At each end of a robot's forearm a servo cradle has to be joined to a round tube flange that stands square to it. This part joins them.
- Datum: the centre of the cradle's bolt circle, on its flat outer face. Four M3 holes lie on a 14 mm circle.
- The flange is 20 mm across, with M3 threads on a 14 mm circle. Its face is 22.5 mm along the arm from the datum, and its axis is 15 mm above the cradle's face, on the cradle's side.
- The cradle ends 18.5 mm from the datum.
- The joint carries up to 1.08 N m of bending in the plane of those two distances, when a servo stalls.
- Learners bolt it up with hand tools, and it gets knocked about.
- 4,000 a year.

Two faces at right angles, each with a bolt circle, make this a single fold. I cut it by laser from 2 mm 5052-H32, 25 mm wide with round ends, fold it once and powder coat it.

The foot lies on the cradle's outer face, so its own 2 mm adds to the 15, and the upright leg's pattern is 17 mm above the foot's outer face. The flange's axis then comes where it should. The upright's inner face is 20.5 mm from the datum, 2 mm clear of the cradle's end.

Two screws per face are enough if they lie in the plane of bending and act as a couple: 1.08 / 0.014 = 77 N each. Across the foot's screw hole nearest the bend the stress is 1,080 / (21.8 x 2² / 6) = 74 MPa. Midway between the screws, half the moment acts on 10.6 mm of metal, 76 MPa. Yield is about 190. Each face keeps the full pattern, with an 8 mm hole at its centre.

CAD program (build123d, mm):

```python
"""L bracket. The origin is in the middle of the foot's hole pattern, on the foot's outer face: 2 mm below the datum, which is on the foot's upper face."""

from build123d import *

SHEET = 2
BEND_R = 2  # one thickness
STRAP = 25  # width of the bracket
CENTRE_HOLE = 8
BOLT_R = 7
M3_CLEAR = 3.2
L_FOOT, L_RISE = 22.5, 17  # from each hole pattern to the outer face of the other leg


def ring(x=0, y=0):
    """The four screw places of a pattern."""
    return [(x + BOLT_R, y), (x, y + BOLT_R), (x - BOLT_R, y), (x, y - BOLT_R)]


def pattern(x=0, y=0, centre=CENTRE_HOLE):
    """A pattern's holes as (x, y, diameter)."""
    return [(x, y, centre), *[(u, v, M3_CLEAR) for u, v in ring(x, y)]]


def circles(holes):
    with BuildSketch() as sketch:
        for x, y, d in holes:
            with Locations((x, y)):
                Circle(d / 2)
    return sketch.sketch


def bent_strip(*corners):
    """The section of bent sheet whose middle line runs through the corners."""
    with BuildSketch() as sketch:
        with BuildLine():
            FilletPolyline(*corners, radius=BEND_R + SHEET / 2)
        trace(line_width=SHEET)
    return sketch.sketch


def strap(length, turn=0):
    """A bracket leg, round about the origin."""
    with BuildSketch() as sketch:
        Circle(STRAP / 2)
        Rectangle(length, STRAP, rotation=turn, align=(Align.MIN, Align.CENTER))
    return sketch.sketch


mid, top = SHEET / 2, L_RISE + STRAP / 2
with BuildPart() as bracket:
    extrude(Plane.XZ * bent_strip((-STRAP / 2, mid), (L_FOOT - mid, mid), (L_FOOT - mid, top)), STRAP / 2, both=True)
    extrude(strap(L_FOOT), top, mode=Mode.INTERSECT)
    extrude(Plane.YZ * Pos(0, L_RISE) * strap(L_RISE, -90), L_FOOT, both=True, mode=Mode.INTERSECT)
    extrude(circles(pattern()), SHEET, mode=Mode.SUBTRACT)
    extrude(Plane.YZ.offset(L_FOOT) * circles(pattern(0, L_RISE)), -SHEET, mode=Mode.SUBTRACT)

result = bracket.part
```
